This anvil finishes the lead bends of wide SO packages in a trim and form machine. Heights are from the flat shoe under it, widths from the middle of the strip. A copper strip 0.2 mm thick lies with its underside at 20. Its four package bodies, at 15 pitch across, are 7.5 wide and hang 1.05 below the strip. Punches bend the leads between them and stop at 19.0: three 6 wide at 0 and ±15, two 4.2 wide at ±29.1, all 10.4 along the strip. Uncut side rails start at ±31.4. The 20 thick die plate leaves a window 12 along by 66 across, 17 x 72 over the lowest 4. A sprung plate holds the strip down with up to 1,250 N. Expect 55 strokes a minute for 6,000 hours a year, dry. Quantity: 40 a year.

55 strokes a minute for 6,000 hours is 19.8 million a year, so the anvil is tungsten carbide, ground from a sintered blank and wire-eroded. A ridge 8.5 mm wide stands under each package. Its edges lie 0.25 from the punches, room for a 0.2 lead, and are rounded to 0.15 so that they bend the copper without cutting it. The lands between lie at 18.8, one lead's thickness under the stopped punches. Grooves 7.8 wide and 1.3 deep clear the bodies by 0.15 a side and 0.25 below. They leave ribs 0.35 wide; if these took the whole clamping force, they would see 1,250 / (8 x 0.35 x 12) = 37 MPa. Outside ±31.4 the anvil keeps its full height and supports the side rails. A heel, 4 high and 2 proud at two sides, is caught between die plate and shoe, so the carbide needs no threads.

CAD program (build123d, mm):

```python
"""Form anvil."""

from build123d import *

def pair(across, along, x=0, y=0):
    """Two points opposite each other about (x, y)."""
    return [(x - across / 2, y - along / 2), (x + across / 2, y + along / 2)]


def row(count, pitch, middle=0):
    """Evenly spaced values about a middle."""
    return [middle + (k - (count - 1) / 2) * pitch for k in range(count)]


WIRE_RELIEF = 0.4
CENTRE = [(0, 0)]
ROW_PITCH = 15
ROWS, LEAD_ROWS = row(4, ROW_PITCH), row(5, ROW_PITCH)  # packages, and the leads between them
DIE = (112, 100)
DIE_T = 20
FORM_DROP = 1.2
FORM_R, FORM_GAP = 0.15, 0.25  # radius of both bends; from anvil to punch. Leads cropped to 12.2 come out 10.33 over the tips, with 0.5 of flat foot
RELIEF_W, RELIEF_H = 7.8, 1.3  # grooves for the package bodies
PUNCH_HEAD = 4
CROP_PUNCH = (11, 2.8)
FORM_PUNCH = (10.4, 6)
ANVIL = (12, 66)
ADD, CUT = Mode.ADD, Mode.SUBTRACT


def front(y, points=CENTRE):
    return [Pos(x, y, z) * Rot(90, 0, 0) for x, z in points]


def slab(size, z0, z1, r=0, at=CENTRE, mode=ADD, turn=0):
    """Rectangles with corners of radius r, extruded from z0 to z1."""
    with BuildSketch(Plane.XY.offset(z0)) as sketch:
        with Locations(*at):
            if r:
                RectangleRounded(size[0], size[1], r, rotation=turn)
            else:
                Rectangle(size[0], size[1], rotation=turn)
    extrude(sketch.sketch, amount=z1 - z0, mode=mode)


def prism(axis, outline, start, end, mode=ADD):
    """An outline of corners (u, v) or (u, v, radius), extruded along x (u, v = y, z), y (x, z) or z (x, y)."""
    plane, sign = {"x": (Plane.YZ, 1), "y": (Plane.XZ, -1), "z": (Plane.XY, 1)}[axis]
    with BuildSketch(plane.offset(sign * start)) as sketch:
        Polygon(*[corner[:2] for corner in outline], align=None)
        for u, v, radius in [corner for corner in outline if len(corner) == 3]:
            fillet(sketch.vertices().sort_by_distance((u, v, 0))[0], radius)
    extrude(sketch.sketch, amount=end - start, dir=plane.z_dir * sign, mode=mode)


def root_reliefs(section, z):
    """Undercuts where a tool's head or heel meets its body."""
    with Locations(*front(0, pair(section[0], 0, 0, z))):
        Cylinder(WIRE_RELIEF / 2, section[1], mode=CUT)


def package_grooves(z0, z1):
    slab((DIE[0], RELIEF_W), z0, z1, at=[(0, y) for y in ROWS], mode=CUT)


def insert_blank(size):
    """A die insert whose heel is caught between plate and shoe."""
    slab(size, 0, DIE_T)
    slab((size[0] + 4, size[1]), 0, PUNCH_HEAD)
    root_reliefs(size, PUNCH_HEAD)


def anvil(drop):
    """Ridges carry the leads' shoulders; the feet are bent over their rounded edges, down onto the lands between."""
    half, rail, land = FORM_PUNCH[1] / 2 + FORM_GAP, LEAD_ROWS[-1] + CROP_PUNCH[1] / 2, DIE_T - drop
    edge = ROW_PITCH / 2 - half
    ridges = [corner for y in ROWS for corner in ((y - edge, land), (y - edge, DIE_T, FORM_R), (y + edge, DIE_T, FORM_R), (y + edge, land))]
    insert_blank(ANVIL)
    prism("x", [(-rail, DIE_T + 1), (-rail, land), *ridges, (rail, land), (rail, DIE_T + 1)], -ANVIL[0] / 2, ANVIL[0] / 2, CUT)
    package_grooves(DIE_T - RELIEF_H, DIE_T)


with BuildPart() as insert:
    anvil(FORM_DROP)

result = insert.part
```
